A drone hub needs an upper deck that closes it, braces six arm blocks and carries the battery. Positions are from the hub centre, nose toward +y.

1. Blocks at radius 96, every 60° from +x: M3 threads on 27 (along) × 31 (across), and a central spigot 23.6 across, 1 high. A lock screw in its middle must be reachable from above.
2. M3 standoffs at (±55, 0) and (±10, −125).
3. Two upright 2 mm plates at x ±10.5, with 6 mm tenons at y 100 and 112. Their camera pivots at y 117 and looks up.
4. Three battery plugs at x 0 and ±19.5, y −105.5: panel opening 10 × 22.5, one end round; M2.5 screws 32.5 apart, driven from above.
5. Battery straps 25 wide, passages for leads, and a board on a 30.5 square.
6. M3 accessories on 19 to 33 mm circles at (±55, 0) and (0, 74.5).

Make 300 a year for outdoor use.

One round hole does two jobs at each arm block. At 24 mm it fits over the 23.6 mm spigot, and it leaves the lock screw open to a key from above.

I rout the plate from 2 mm FR4, which is insulating and does not rust. The nose edge stops at y 119, only 2 mm ahead of the camera's pivot, so the lens can look up past it. The tail runs to y −130 to cover the standoffs and plug screws.

A 2 mm laminate will not hold an M2.5 thread for long, so each plug opening lies between two 4.2 mm holes for press nuts. Straps pass through slots 30.5 mm long, and leads through four 21 mm holes. At each accessory place, four slots in a cross cover the whole range of screw circles. The mortises have relieved ends, because a round cutter cannot make the square corners that the tenons need.

The model, in FreeCAD:

```python
"""Top plate."""

from math import cos, radians, sin, tan
import FreeCAD as App
import Part
from FreeCAD import Vector

ARMS = 6
ARM_STEP = 360 / ARMS
PLATE_T = 2  # top, bottom and camera plates
EDGE_R = 1.5  # small corners of routed plates
M3_CLEAR = 3.4
PRESS_NUT_SHANK_D = 4.2  # drawn at the size of its hole; the knurl stands to 4.7 and cuts its own way in
CLAMP_BOLT_PITCH = 31  # across the tube
ROOT_R = 96  # hub centre to the lock screw
ROOT_SCREW_PITCH = 27  # along the tube
ROOT_HOLE_D = 24
ROOT_SCREW_HOLES = [(a * ROOT_SCREW_PITCH / 2, b * CLAMP_BOLT_PITCH / 2) for a, b in ((-1, -1), (1, -1), (1, 1), (-1, 1))]
LOBE_R, LOBE_W, LOBE_FLARE = 117, 35, 30
WAIST_R, WAIST_BLEND_R = 98, 45
SHOULDER_Y = 109
TAB_ROOT_W = 58.5
NOSE_Y, NOSE_W = 119, 56
NOSE_NOTCH_W, NOSE_NOTCH_Y = 6, 103
TAIL_Y, TAIL_W, TAIL_CORNER_R = -130, 54.5, 5
TAIL_NOTCH_W, TAIL_NOTCH_Y = 4, -104
STACK_PITCH = 30.5
SLOT_W = 3.2
CENTRE_SLOT_L, CENTRE_SLOT_W = 31.5, 8
STRAP_L, STRAP_W = 30.5, 5.5
STRAP_Y, INNER_STRAP_X, OUTER_STRAP_X = 41, 18, 77
WIDE_SLOT_X, WIDE_SLOT_W, WIDE_SLOT_R = 31, 8.5, 2
LEAD_HOLE_X, LEAD_HOLE_D = 47, 21
CROSS_X, CROSS_Y = 55, 74.5
CROSS_FROM, CROSS_TO = 9.5, 16.5
NOSE_HOLE_Y, SMALL_HOLE_D = 115, 2.7
PLUG_PITCH, PLUG_Y, PLUG_SCREW_PITCH = 19.5, -105.5, 32.5
PLUG_L, PLUG_W = 22.5, 10  # for three panel-mounted battery plugs
TAIL_POST_PITCH, TAIL_POST_Y = 20, -125
STANDOFFS = [(-CROSS_X, 0), (CROSS_X, 0), (-TAIL_POST_PITCH / 2, TAIL_POST_Y), (TAIL_POST_PITCH / 2, TAIL_POST_Y)]
PLUGS = [(k * PLUG_PITCH, PLUG_Y) for k in (-1, 0, 1)]
PRESS_NUTS = [(x, y + side * PLUG_SCREW_PITCH / 2) for x, y in PLUGS for side in (-1, 1)]
CAMERA_W = 19  # micro camera standard
CAMERA_Y = 106  # midway between the tenons
TENON_PITCH, TENON_L = 12, 6
TENON_PLAY = 0.3
RELIEF_W, RELIEF_L = 1.6, 4.4  # cross cuts that clear the corners of each mortise
CAMERA_PLATE_X = (CAMERA_W + PLATE_T) / 2


def on_arm(angle, along, across=0):
    """The place in plan that lies along and across the line leaving the hub centre at this angle."""
    a = radians(angle)
    return along * cos(a) - across * sin(a), along * sin(a) + across * cos(a)


def grid(x, y):
    """The four places at x and y either side of the centre."""
    return [(i * x, j * y) for i in (-1, 1) for j in (-1, 1)]


def line(a, b):
    return Part.LineSegment(a, b).toShape()


def arc(a, b, c):
    return Part.Arc(a, b, c).toShape()


def prism(edges):
    """A solid as thick as the plate, from edges in order."""
    return Part.Face(Part.Wire(edges)).extrude(Vector(0, 0, PLATE_T))


def hole(x, y, diameter):
    return Part.makeCylinder(diameter / 2, PLATE_T, Vector(x, y, 0))


def slot(x, y, length, width, angle=0):
    """A round-ended slot of this overall length, centred on x, y."""
    r = width / 2
    s = length / 2 - r
    shape = prism([
        line(Vector(-s, -r, 0), Vector(s, -r, 0)),
        arc(Vector(s, -r, 0), Vector(s + r, 0, 0), Vector(s, r, 0)),
        line(Vector(s, r, 0), Vector(-s, r, 0)),
        arc(Vector(-s, r, 0), Vector(-s - r, 0, 0), Vector(-s, -r, 0)),
    ])
    shape.rotate(Vector(0, 0, 0), Vector(0, 0, 1), angle)
    shape.translate(Vector(x, y, 0))
    return shape


def rounded_outline(corners):
    """A plate through corners (x, y, radius)."""
    points = [Vector(x, y, 0) for x, y, _ in corners]
    arcs = []
    for i, (_, _, radius) in enumerate(corners):
        p = points[i]
        u = (points[i - 1] - p).normalize()
        v = (points[(i + 1) % len(points)] - p).normalize()
        half = u.getAngle(v) / 2
        setback = radius / tan(half)
        middle = (u + v).normalize() * (radius / sin(half) - radius)
        arcs.append((p + u * setback, p + middle, p + v * setback))
    edges = []
    for i, (start, middle, end) in enumerate(arcs):
        edges.append(arc(start, middle, end))
        edges.append(line(end, arcs[(i + 1) % len(arcs)][0]))
    return prism(edges)


def hub_outline():
    """Six flared lobes with a waist between them, and a notched tab at nose and tail."""
    half = LOBE_W / 2
    flank = (on_arm(-ARM_STEP / 2, LOBE_R, half)[0] - WAIST_R) / cos(radians(LOBE_FLARE + ARM_STEP / 2))
    foot = (LOBE_R - flank * cos(radians(LOBE_FLARE)), half + flank * sin(radians(LOBE_FLARE)))
    shoulder_x = (LOBE_R - SHOULDER_Y * sin(radians(ARM_STEP))) / cos(radians(ARM_STEP))
    root_x = TAB_ROOT_W / 2
    side = [
        (*on_arm(0, LOBE_R, half), EDGE_R),
        (*on_arm(0, *foot), WAIST_BLEND_R),
        (*on_arm(ARM_STEP, foot[0], -foot[1]), WAIST_BLEND_R),
        (*on_arm(ARM_STEP, LOBE_R, -half), EDGE_R),
        (shoulder_x, SHOULDER_Y, EDGE_R),
    ]
    nose = [
        (root_x + NOSE_NOTCH_W, SHOULDER_Y, EDGE_R),
        (root_x + NOSE_NOTCH_W, NOSE_NOTCH_Y, EDGE_R),
        (root_x, NOSE_NOTCH_Y, EDGE_R),
        (NOSE_W / 2, NOSE_Y, EDGE_R),
    ]
    tail = [
        (TAIL_W / 2, TAIL_Y, TAIL_CORNER_R),
        (root_x, TAIL_NOTCH_Y, EDGE_R),
        (root_x + TAIL_NOTCH_W, TAIL_NOTCH_Y, EDGE_R),
        (root_x + TAIL_NOTCH_W, -SHOULDER_Y, EDGE_R),
    ]
    right = tail + [(x, -y, r) for x, y, r in reversed(side)] + side + nose
    return rounded_outline(right + [(-x, y, r) for x, y, r in reversed(right)])


def mortise(x, y):
    """A tenon's opening with a relief slot across each end."""
    width = PLATE_T + TENON_PLAY
    length = TENON_L + TENON_PLAY - RELIEF_W
    box = Part.makeBox(width, length, PLATE_T, Vector(x - width / 2, y - length / 2, 0))
    reliefs = [slot(x, y + side * length / 2, RELIEF_L, RELIEF_W) for side in (-1, 1)]
    return box.multiFuse(reliefs).removeSplitter()


def hub_openings():
    """What both hub plates have in line: screw holes for the clamps and standoffs, and mortises."""
    openings = []
    for i in range(ARMS):
        for along, across in ROOT_SCREW_HOLES:
            openings.append(hole(*on_arm(i * ARM_STEP, ROOT_R + along, across), M3_CLEAR))
    openings += [hole(x, y, M3_CLEAR) for x, y in STANDOFFS]
    openings += [mortise(x, CAMERA_Y + y) for x, y in grid(CAMERA_PLATE_X, TENON_PITCH / 2)]
    return openings


def plug_opening(x, y):
    """A battery plug's cut-out, round at the top and nearly square at the bottom."""
    half = PLUG_W / 2
    top = (PLUG_L - PLUG_W) / 2
    bottom = -PLUG_L / 2
    r = EDGE_R
    c = r * (1 - cos(radians(45)))
    shape = prism([
        arc(Vector(half, top, 0), Vector(0, top + half, 0), Vector(-half, top, 0)),
        line(Vector(-half, top, 0), Vector(-half, bottom + r, 0)),
        arc(Vector(-half, bottom + r, 0), Vector(-half + c, bottom + c, 0), Vector(-half + r, bottom, 0)),
        line(Vector(-half + r, bottom, 0), Vector(half - r, bottom, 0)),
        arc(Vector(half - r, bottom, 0), Vector(half - c, bottom + c, 0), Vector(half, bottom + r, 0)),
        line(Vector(half, bottom + r, 0), Vector(half, top, 0)),
    ])
    shape.translate(Vector(x, y, 0))
    return shape


plate = hub_outline()
cuts = hub_openings()

# Seats of the root clamps' spigots
cuts += [hole(*on_arm(i * ARM_STEP, ROOT_R), ROOT_HOLE_D) for i in range(ARMS)]

# Battery strap slots and lead holes
cuts.append(slot(0, 0, CENTRE_SLOT_L, CENTRE_SLOT_W, 90))
for strap_x in (INNER_STRAP_X, OUTER_STRAP_X):
    cuts += [slot(x, y, STRAP_L, STRAP_W, 90) for x, y in grid(strap_x, STRAP_Y)]
for x in (-WIDE_SLOT_X, WIDE_SLOT_X):
    cuts.append(rounded_outline([
        (x - WIDE_SLOT_W / 2, -STRAP_L / 2, WIDE_SLOT_R),
        (x + WIDE_SLOT_W / 2, -STRAP_L / 2, WIDE_SLOT_R),
        (x + WIDE_SLOT_W / 2, STRAP_L / 2, WIDE_SLOT_R),
        (x - WIDE_SLOT_W / 2, STRAP_L / 2, WIDE_SLOT_R),
    ]))
cuts += [hole(x, y, LEAD_HOLE_D) for x, y in grid(LEAD_HOLE_X, STRAP_Y)]

# Board holes, and three crosses of slots for fittings
cuts += [hole(x, y, M3_CLEAR) for x, y in grid(STACK_PITCH / 2, STACK_PITCH / 2)]
for x, y in ((-CROSS_X, 0), (CROSS_X, 0), (0, CROSS_Y)):
    for angle in (0, 90, 180, 270):
        dx, dy = on_arm(angle, (CROSS_FROM + CROSS_TO) / 2)
        cuts.append(slot(x + dx, y + dy, CROSS_TO - CROSS_FROM + SLOT_W, SLOT_W, angle))
for x, y in ((0, CROSS_Y), (-STACK_PITCH / 2, NOSE_HOLE_Y), (STACK_PITCH / 2, NOSE_HOLE_Y)):
    cuts.append(hole(x, y, SMALL_HOLE_D))

# Battery plug cut-outs, each between two press nuts
cuts += [plug_opening(x, y) for x, y in PLUGS]
cuts += [hole(x, y, PRESS_NUT_SHANK_D) for x, y in PRESS_NUTS]

result = plate.cut(cuts).removeSplitter()
Part.show(result)
```
